Needed: the link between a clamp on an aquarium's rear pane and the lamp head over the water, 10,000 a year. The datum is the corner where the upright's front face meets the head's seat.

- Clamp: a vertical groove 35.3 mm wide, 3 mm deep and 35 mm high. An M6 screw with an 18 x 1.6 mm washer locks the height, 14 mm below the groove's top.
- That screw lies 77 mm below the datum with the head at its lowest and 167 mm at its highest. Both ends need a positive stop with the knob slack.
- Head: hangs on an M8 stud, 160 mm in front of the datum at most and 90 mm at least, in a seat 35.3 mm wide.
- An M4 screw holds a cable clip on the upright's back.
- Load: 17 N at 202 mm, plus a 50 N knock at 261.5 mm and 174 mm to the side. No yielding.
- Sag from the 17 N: 1.8° at most.
- Damp air.

Sag sets the thickness. In 6 mm aluminium the upright turns about 0.8° at full height and the reach about 0.5°. At 5 mm the sum would be about 2.3°.

I blank a 35 mm strip of 5052-H32, which bends well, and fold it round a 10 mm inner radius. Both slots stay clear of the bend. Anodising suits the damp.

The upright's slot is 7 mm wide, and its lower end meets the M6 screw at 167 mm. The reach's slot is 8.5 x 78 mm, which gives the M8 stud 70 mm of travel.

For the lower stop, two 4 mm blind holes in the back take pins that land on the washer. They sit 8.5 mm either side of the middle and 70 mm down, so they touch with the screw at 77 mm. They are 4 mm deep and leave 2 mm of metal. This is the weakest section: 16,500 / 130 = 127 MPa, plus about 8 MPa from the side load, against a yield of about 160 MPa.

The part in CadQuery (millimetres):

```python
"""Arm. Origin: where the upright's front face and the reach's underside would meet."""

import math
import cadquery as cq

HEAD_H = 34
ARM_W, ARM_T, ARM_R = 35, 6, 5
BEND_R = 10
MOUNT_H = 15
STUD_D = 8
UPRIGHT_H, SLOT_W, SLOT_L, SLOT_FOOT = 177, 7, 130, 7  # height to the underside of the reach
REACH, REACH_TRAVEL, REACH_SLOT_W = 160, 70, 8.5  # stud to upright
REACH_SLOT_L = REACH_TRAVEL + STUD_D
STOP_X = 8.5
STOP_D = 4
STOP_DEPTH = 4
CLIP_DROP = 19
CROWN_T = 5
SCREW_DROP = 14
PAD_T = 1
WASHER_D = 18
PANE_H = 170
HEAD_RISE = 81  # underside of the head over the rim
LOWEST_RISE = 20  # the same at the lower stop
HEAD_Z = PANE_H + HEAD_RISE
REACH_Z = HEAD_Z + HEAD_H + MOUNT_H
CLAMP_Z = PANE_H + PAD_T + CROWN_T
SCREW_Z = CLAMP_Z - SCREW_DROP
LOWER = HEAD_RISE - LOWEST_RISE
STOP_DROP = REACH_Z - SCREW_Z - LOWER - math.sqrt(((WASHER_D + STOP_D) / 2) ** 2 - STOP_X ** 2)

tip = -REACH - ARM_W / 2
arm = (
    cq.Workplane("YZ")
    .moveTo(0, -UPRIGHT_H)
    .lineTo(ARM_T, -UPRIGHT_H)
    .lineTo(ARM_T, -BEND_R)
    .tangentArcPoint((-BEND_R, ARM_T), relative=False)
    .lineTo(tip, ARM_T)
    .lineTo(tip, 0)
    .lineTo(-BEND_R, 0)
    .tangentArcPoint((0, -BEND_R), relative=False)
    .close()
    .extrude(ARM_W / 2, both=True)
    .edges("(|Y and <Z) or (|Z and <Y)")
    .fillet(ARM_R)
)
upright_cuts = (
    cq.Workplane("XZ")
    .moveTo(0, SLOT_FOOT + SLOT_L / 2 - UPRIGHT_H)
    .slot2D(SLOT_L, SLOT_W, 90)
    .moveTo(0, -CLIP_DROP)
    .circle(2)  # M4
    .extrude(-ARM_T)
)
stops = (
    cq.Workplane("XZ", origin=(0, ARM_T, 0))
    .pushPoints([(-STOP_X, -STOP_DROP), (STOP_X, -STOP_DROP)])
    .circle(STOP_D / 2)
    .extrude(STOP_DEPTH)
)
reach_slot = (
    cq.Workplane("XY", origin=(0, REACH_TRAVEL / 2 - REACH, 0))
    .slot2D(REACH_SLOT_L, REACH_SLOT_W, 90)
    .extrude(ARM_T)
)

result = arm.cut(upright_cuts).cut(stops).cut(reach_slot)
```
